A plastic cable chain follows a carriage along a beam. Its lower run lies down on the beam's flat top and needs a tray to guide it.

- Datum: the chain's fixed end, on the chain's centre line. The chain runs to the left from there.
- The chain is 130 mm wide and 50 mm high. Its end bracket is 138 mm wide and held by two M6 screws, 25 mm left of the datum and 25 mm to each side.
- M6 threads in the beam: under those two screws, and at 135, 715 and 1,315 mm left, 73 mm to each side.
- Cable holes in the beam begin 110 mm right of the datum and stay open. The beam ends 1,400 mm to the left.
- With the carriage at its left end, the chain's lower run reaches 1,650 mm left. Past the beam it carries itself.
- Four 36 mm holes in the beam's top, over its bolts, have no plugs: the tray must cover them. They are 815, 995, 1,175 and 1,355 mm left, 40 mm behind the centre line.
- Chain and cables weigh about 10 kg.
- 60 a year.

The chain needs a smooth floor and two low sides, so the tray is a channel: 4 mm S235, laser cut with its holes, countersunk at six of them, then bent twice with a 5 mm inside radius. It is 1,420 mm long. It runs 40 mm past the fixed end, well short of the cable holes, and 1,380 mm to the left, just inside the beam's end. The last 36 mm hole reaches 1,373 mm left: a tray 15 mm shorter would leave 8 mm of it open to chips.

The screws that hold it lie beside the chain, 73 mm from the middle. A button head of 10.5 mm would end about 3 mm outside the chain's edge at 65 mm. The inside is 188 mm wide, which keeps the screws' countersinks 9 mm clear of the bends.

The sides stand 30 mm above the floor. That keeps a chain 50 mm high on the beam and still lets it roll up out of the tray. But the sides are 29 mm from the chain, so it would stray onto button heads, which stand 3.3 mm high, before a side stops it. The six outer holes are therefore countersunk from above, 13.5 mm wide at 90 degrees, for M6 countersunk screws that lie flush.

The bracket's two screws go through 6.6 mm holes into the beam, so the chain's pull does not load the sheet.

The part in FreeCAD (millimetres):

```python
"""X chain tray.

The origin is the middle of the tray's length, on top of its floor, with -x to the left.
The chain's fixed end, the brief's datum, is at x = 670. The places in X_CHAIN_FIXED,
X_TRAY, X_TRAY_SCREWS and X_SHOE_SCREWS count from the beam's middle, 385 right of that
datum; those in CHAIN_SCREWS count from the datum itself.
"""

import FreeCAD as App
import Part
from FreeCAD import Vector

DOWN = Vector(0, 0, -1)
CLEAR = {3: 3.4, 4: 4.5, 5: 5.5, 6: 6.6, 8: 9, 10: 11, 12: 13.5, 16: 17.5, 20: 22}
CHAIN = {"Y": (110, 150), "X": (130, 125), "Z": (110, 95)}
CHAIN_SCREWS = [(-25, y) for y in (-25, 25)]
TRAY_T = 4
X_CHAIN_FIXED = -385
X_TRAY = (-1765, -345)  # covers the last 36 hole in the beam, which reaches -1758
X_TRAY_SCREWS = [(x, y) for x in (-1700, -1100, -520) for y in (-73, 73)]
COUNTERSINK = 13.5  # at 90 degrees, so that the chain can slide over the tray's M6 screws
X_SHOE_SCREWS = [(X_CHAIN_FIXED + x, y) for x, y in CHAIN_SCREWS]


def rods(points, way, d, length):
    return [Part.makeCylinder(d / 2, length, Vector(*p), way) for p in points]


def rounded_block(length, width, bottom, top, r):
    """A block along x, with its two long bottom edges rounded."""
    block = Part.makeBox(length, width, top - bottom, Vector(-length / 2, -width / 2, bottom))
    edges = [e for e in block.Edges
             if e.BoundBox.XLength > length / 2 and abs(e.CenterOfMass.z - bottom) < 1e-3]
    return block.makeFillet(r, edges)


def tray(length, width):
    """A bent sheet, with an inner bend radius of 5."""
    outside = width + 2 * 16
    outer = rounded_block(length, outside, -TRAY_T, 30, 5 + TRAY_T)
    # The inner block runs past the ends and the top, to cut them cleanly
    inner = rounded_block(length + 20, outside - 2 * TRAY_T, 0, 40, 5)
    return outer.cut(inner)


middle = sum(X_TRAY) / 2
holes = rods([(x - middle, y, 0) for x, y in X_TRAY_SCREWS + X_SHOE_SCREWS], DOWN, CLEAR[6], TRAY_T)
countersinks = [Part.makeCone(COUNTERSINK / 2, 0, COUNTERSINK / 2, Vector(x - middle, y, 0), DOWN)
                for x, y in X_TRAY_SCREWS]

result = tray(X_TRAY[1] - X_TRAY[0], CHAIN["X"][0] + 34)
result = result.cut(holes).cut(countersinks).removeSplitter()
Part.show(result)
```
